This part joins the turning cutting head of one-handed grass shears to the upper handle; 100,000 are needed a year, for wet outdoor use. From the point where the swivel axis meets the head's flat rear face, it must seat that face, pass an 8.3 mm sleeve with 16 mm washers behind, catch a sprung 4.5 mm ball 9.5 mm out at five places 45° apart, the middle one 22.5° below right, and stop the head's shoulders 90° each way (in the middle position they lie 1.6 mm below a line through the axis that falls 22.5° to the left); a 9 mm coupling works on the axis behind, its pin reaching 6.7 mm left. The lever lies against its right face, in the axis plane, on a rivet with a 5 mm tail 23 mm back and 30 mm up; a 3 mm lock pin slides 7.5 mm forward and down at 32° from 39.8 mm back, 44.6 mm up; the grip slides on along a line rising 22° from 47.3 mm back, 52.8 mm up, and takes 150 N at 95 mm back, while the head pushes back with 340 N.

One stamping can do all of this, so there is no joint between flange and tang to work loose. I use 3.04 mm S355 strip in the cold-forming grade S355MC, formed in a progressive die and zinc plated.

The cheek lies in the axis plane beside the lever. A 45° joggle then carries the arm out to 11.5 mm, which leaves 4.8 mm beside the coupling's pin. The flange bends across in front with a 3.1 mm inside radius. Its flat reaches 8.4 mm from the axis, just enough for the 16 mm washers.

The head's push bends the arm sideways: 340 × 13 / (19.2 × 3.04² / 6) = 149 MPa where it is narrowest, well under the 355 MPa yield.

Five 3.05 mm holes catch the ball. The stop is a 3.2 mm peg half-sheared from the flange, so it needs no extra part. The tang tapers from 12 to 9 mm over 50 mm, and a 0.6 mm barb underneath holds the grip.

The part in OpenSCAD (millimetres):

```openscad
// Frame. Tang and cheek, a joggle out to the arm, and the flange that is bent across in front.

$fn = 96;
eps = 0.01;

// The point [u, v] of axes that are turned by angle and start at about.
function turned(u, v, angle, about = [0, 0]) =
    about + [u * cos(angle) - v * sin(angle), u * sin(angle) + v * cos(angle)];

PLATE = 3.04;
PLAY = 0.2;
OCTAGON = 27;
HALF = OCTAGON / 2;
FLAT = OCTAGON / 2 * tan(22.5);
SWIVEL = 90;
INDEX = 45;
SLEEVE_TAIL = 8.3;
SWIVEL_HOLE = SLEEVE_TAIL + 0.15;
DETENT_R = 9.5;
BALL_AT = 202.5;  // ball and stop peg, from +x toward +z
PEG_AT = 67.5;
DETENT_HOLE = 3.05;
PEG_D = 3.2;  // half-sheared
PEG_H = 1.5;
HINGE = [23, 30];
RIVET_TAIL = 5;
LOCK_ANGLE = 32;
LOCK_U = 22;
LOCK_V = 3.5;
LOCK_STROKE = 7.5;
LOCK_PIN = 3;
BARB = [[14.6, 0, 0], [14.6, 0.6, 0.2], [19, 0, 0]];

// A tapered tang, from its lower root to its upper one, with a barb below (-1) or above (+1).
function tang(root, angle, length, wide, narrow, barbed = 0) = [
    for (side = [-1, 1])
        let (edge = concat([[0, 0, 0]], side == barbed ? BARB : [], [[length, 0, 3]]))
        for (i = [0 : len(edge) - 1])
            let (
                p = edge[side < 0 ? i : len(edge) - 1 - i],
                v = side * ((wide - (wide - narrow) * p[0] / length) / 2 + p[1])
            )
            concat(turned(p[0], v, angle, root), [p[2]])
];

UPPER_TANG = tang([47.3, 52.8], 22, 50, 12, 9, -1);
FRAME_BEND = 3.1;
ARM_X = 14.5;
ARM_TOP = 5.6;
ARM_BOTTOM = -15;
FOLD_Z = 18.5;
JOGGLE = 45;
FLANGE_ROOT = FRAME_BEND + PLATE;
FRAME_OUTLINE = concat(
    [[FLANGE_ROOT, ARM_BOTTOM, 0], [31, -6.5, 5], [31, 24, 6], [45, 39.5, 6], [47.7, 46.5, 1.5]],
    UPPER_TANG,
    [[14, 45.5, 7], [12, 24, 20], [12, ARM_TOP, 2], [FLANGE_ROOT, ARM_TOP, 0]]
);
FLANGE_OUTLINE = [
    [ARM_X - FLANGE_ROOT, ARM_BOTTOM, 0],
    [FLAT, ARM_BOTTOM, 1.5],
    [-FLAT, -HALF, 1.5],
    [-HALF, -FLAT, 1.5],
    [-HALF, FLAT, 1.5],
    [-FLAT, HALF, 1.5],
    [FLAT, HALF, 1.5],
    [ARM_X - FLANGE_ROOT, HALF + FLAT - ARM_X + FLANGE_ROOT, 1.5],
    [ARM_X - FLANGE_ROOT, ARM_TOP, 0]
];

shift = ARM_X - PLATE;
drop = PLATE * tan(JOGGLE / 2);
outer = FRAME_BEND + PLATE;
low = FOLD_Z - shift / tan(JOGGLE);
section = [
    [0, 90, 0],
    [0, FOLD_Z, outer],
    [shift, low, FRAME_BEND],
    [shift, -20, 0],
    [ARM_X, -20, 0],
    [ARM_X, low + drop, outer],
    [PLATE, FOLD_Z + drop, FRAME_BEND],
    [PLATE, 90, 0]
];

function xy(p) = [p[0], p[1]];
function unit(v) = v / norm(v);

// The points of one corner [x, y, radius] between its neighbours.
function rounded(before, corner, after) =
    corner[2] == 0 ? [xy(corner)] :
    let (
        r = corner[2],
        back = unit(xy(before) - xy(corner)),
        ahead = unit(xy(after) - xy(corner)),
        half = acos(back * ahead) / 2,
        inward = unit(back + ahead),
        centre = xy(corner) + inward * r / sin(half),
        middle = atan2(-inward[1], -inward[0]),
        sweep = (90 - half) * sign(cross(back, ahead)),
        steps = max(1, ceil($fn * abs(sweep) / 180))
    )
    [for (i = [0 : steps])
        let (a = middle + sweep * (1 - 2 * i / steps))
        centre + r * [cos(a), sin(a)]];

// The closed shape through a list of corners [x, y, radius].
module outline(corners) {
    n = len(corners);
    polygon([
        for (i = [0 : n - 1])
            each rounded(corners[(i + n - 1) % n], corners[i], corners[(i + 1) % n])
    ]);
}

// A right-angled bend about the z axis, from -y round to +x, with ends that run on into the plates.
module elbow(radius, thickness, height) {
    outside = radius + thickness;
    linear_extrude(height)
        outline([
            [-eps, -outside, 0],
            [outside, -outside, outside],
            [outside, eps, 0],
            [radius, eps, 0],
            [radius, -radius, radius],
            [-eps, -radius, 0]
        ]);
}

module cheek() {
    translate([-1, 0, 0])
        rotate([90, 0, 90])
            linear_extrude(ARM_X + 2)
                difference() {
                    outline(FRAME_OUTLINE);
                    translate(HINGE)
                        circle(d = RIVET_TAIL + 0.1);
                    // the pin lies against the side that takes its load
                    translate(turned(LOCK_U - LOCK_STROKE / 2, LOCK_V + PLAY / 2, LOCK_ANGLE, HINGE))
                        rotate(LOCK_ANGLE)
                            hull()
                                for (side = [-1, 1])
                                    translate([side * LOCK_STROKE / 2, 0])
                                        circle(d = LOCK_PIN + PLAY);
                }
}

module flange() {
    translate([0, PLATE, 0])
        rotate([90, 0, 0])
            linear_extrude(PLATE)
                difference() {
                    outline(FLANGE_OUTLINE);
                    circle(d = SWIVEL_HOLE);
                    for (i = [0 : 2 * SWIVEL / INDEX])
                        rotate(BALL_AT - SWIVEL + i * INDEX)
                            translate([DETENT_R, 0])
                                circle(d = DETENT_HOLE);
                }
}

module peg() {
    p = turned(DETENT_R, 0, PEG_AT);
    translate([p[0], eps, p[1]])
        rotate([90, 0, 0])
            cylinder(h = PEG_H + eps, d = PEG_D);
}

difference() {
    union() {
        intersection() {
            cheek();
            translate([0, 120, 0])
                rotate([90, 0, 0])
                    linear_extrude(120)
                        outline(section);
        }
        translate([ARM_X - FLANGE_ROOT, FLANGE_ROOT, ARM_BOTTOM])
            elbow(FRAME_BEND, PLATE, ARM_TOP - ARM_BOTTOM);
        flange();
        peg();
    }
    translate([0, PLATE, 0])
        peg();
}
```
